On the near side of our stacker there is an open corner between the mast rail and the body. Close it with one piece, 200 a year.

Coordinates: x from the mast's fork side toward the drive end, y across from the centre line (near side negative), z up from the floor. The rail's back is a flat face at y = -320, from x = 0 to 108 and from z = 78 up. Below it, a leg's side lies in the same plane. The body's wall is 8 mm thick, with its outer face at y = -410 and its rear edge at x = 133. Three M6 screws in the rail's back, at x = 7.5, must stay reachable; their heads are 10 mm across. A flat cap will close the top at z = 737, and the body's lower edge is at z = 30. An M12 plug goes in at x = 118, z = 622. It sees knocks from trolleys but carries no working load.

The gap is bridged by an L of 8 mm S235, laser-cut and folded once, then welded to the body and the rail. Using the body's own thickness lets the two edges butt flush at x = 133.

One leg continues the body's side from x = 133 to 45. The other turns in and meets the rail's back at y = -320. Stopping at x = 45 leaves the rail's three screws well clear for a key.

The inside bend radius is 12 mm, one and a half times the thickness, so the outside corner has a 20 mm radius and no sharp edge for a trolley to catch. The piece runs from z = 30 to 737, from the body's lower edge to the cap. Below the rail's foot its edge meets the leg's side, which lies in the same plane. The M12 hole is tapped through the 8 mm wall.

CAD program (FreeCAD, mm):

```python
"""Mast cheek near."""

import math
import FreeCAD as App
import Part
from FreeCAD import Vector

HALF = 410
SHELL_T = 8
SILL_Z = 30
MAST_WALL_X = 133
CHEEK_X, CHEEK_TOP, CHEEK_R, PLUG_AT = 45, 737, 12, (118, 622)
OUTER_Y = 320
FAR = Vector(0, 1, 0)
UP = Vector(0, 0, 1)


def make_mast_cheek_near():
    outer_r = CHEEK_R + SHELL_T
    # both bend arcs share one centre
    cx, cy = CHEEK_X + outer_r, -HALF + outer_r
    c45 = math.sqrt(0.5)

    def at(x, y):
        return Vector(x, y, SILL_Z)

    def line(a, b):
        return Part.LineSegment(a, b).toShape()

    def bend(r):
        return Part.Arc(at(cx, cy - r), at(cx - r * c45, cy - r * c45), at(cx - r, cy)).toShape()

    section = Part.Wire([
        line(at(MAST_WALL_X, -HALF), at(cx, -HALF)),
        bend(outer_r),
        line(at(CHEEK_X, cy), at(CHEEK_X, -OUTER_Y)),
        line(at(CHEEK_X, -OUTER_Y), at(CHEEK_X + SHELL_T, -OUTER_Y)),
        line(at(CHEEK_X + SHELL_T, -OUTER_Y), at(CHEEK_X + SHELL_T, cy)),
        bend(CHEEK_R),
        line(at(cx, -HALF + SHELL_T), at(MAST_WALL_X, -HALF + SHELL_T)),
        line(at(MAST_WALL_X, -HALF + SHELL_T), at(MAST_WALL_X, -HALF)),
    ])
    cheek = Part.Face(section).extrude(UP * (CHEEK_TOP - SILL_Z))

    # plug hole, drilled right through the sheet
    plug = Part.makeCylinder(12 / 2, SHELL_T + 2, Vector(PLUG_AT[0], -HALF - 1, PLUG_AT[1]), FAR)
    return cheek.cut(plug)


result = make_mast_cheek_near()
Part.show(result)
```
